- A band saw's frame slides up and down on this column, which alone guides it sideways.
- Datum: the column's lower end, which stands in a recess of 115 mm, 3 deep, in a steel foot. At the top a cast beam has a socket of 115 from 1147 to 1252. Foot and beam can be drilled for screws.
- Two greased bronze bushes, 389 over their ends, run between 69 and 884. They are bored to at most 115.15, then pressed in with 0.06 of interference, which closes them a little. Wiper rings sit outside them. The frame is lowered over the column from above.
- The frame may tilt by 0.05 in 100 at most.
- Moment at the foot: 3.8 kN m, from the frame's weight (6.5 kN x 0.415 m) and the cutting pull (2.5 kN x 0.458 m).
- Wet chips and coolant; speed 35 mm/s.
- One fitter erects it with a hoist.
- 300 a year.

The bushes set the diameter. A tilt of 0.05 in 100 over 389 mm allows a clearance of 0.19. The column is ground to 114.95: that leaves at most 0.20 in the bushes as bored, and pressing them in takes off more than the 0.01 that is over. Hard chrome on C45 stands up to wet chips under the wipers.

It is turned from thick tube, 1252 long with a 75 bore. Compared with a solid bar this saves 43 kg (44.2 cm² x 125.2 cm x 7.85 g/cm³), and 82% of the stiffness remains (1 - (75/115)⁴).

The foot end has six M10 threads on a circle of 95, in the middle of the 20 mm wall. With these deducted, 3.8 kN m causes about 34 N/mm² (3.8 x 10⁶ / 113,000).

Three M10 threads in the top end hold the beam. Before that they take eye bolts, as the column weighs 59 kg. The top tapers by 1.5 on the radius over 5 mm, which leads bushes and wipers on without damage.

The model, in CadQuery:

```python
"""Main column. z = 0 is level with the foot's top, 3 above the column's lower end."""

import cadquery as cq

SLIP = 0.05
COLUMN_D = 115
HEIGHT = 1835
COLUMN_TOP = HEIGHT - 30
COLUMN_BORE, COLUMN_TAPS = 75, 95
COLUMN_FOOT_T = 20
COLUMN_RECESS = 3
COLUMN_SEAT = (536, 625)  # heights above the floor at which the feet of this column and of a second one stand


def holes(d, count, z, depth):
    """Holes on the column's pitch circle, from z along the column."""
    return (
        cq.Workplane("XY", origin=(0, 0, z))
        .polarArray(COLUMN_TAPS / 2, 0, 360, count)
        .circle(d / 2)
        .extrude(depth)
    )


def column_profile(seat):
    """Radius and height from foot to top, where a taper leads the bushes and wipers on."""
    r, top = (COLUMN_D - SLIP) / 2, COLUMN_TOP - seat - COLUMN_FOOT_T
    return [(r - 0.5, -COLUMN_RECESS), (r, 0.5 - COLUMN_RECESS), (r, top - 5), (r - 1.5, top)]


seat = COLUMN_SEAT[0]

profile = column_profile(seat)
top = profile[-1][1]
result = (
    cq.Workplane("XZ")
    .polyline([(COLUMN_BORE / 2, -COLUMN_RECESS), *profile, (COLUMN_BORE / 2, top)])
    .close()
    .revolve(360, (0, 0, 0), (0, 1, 0))
    .cut(holes(10, 6, -COLUMN_RECESS, 30))
    .cut(holes(10, 3, top, -30))
)
```
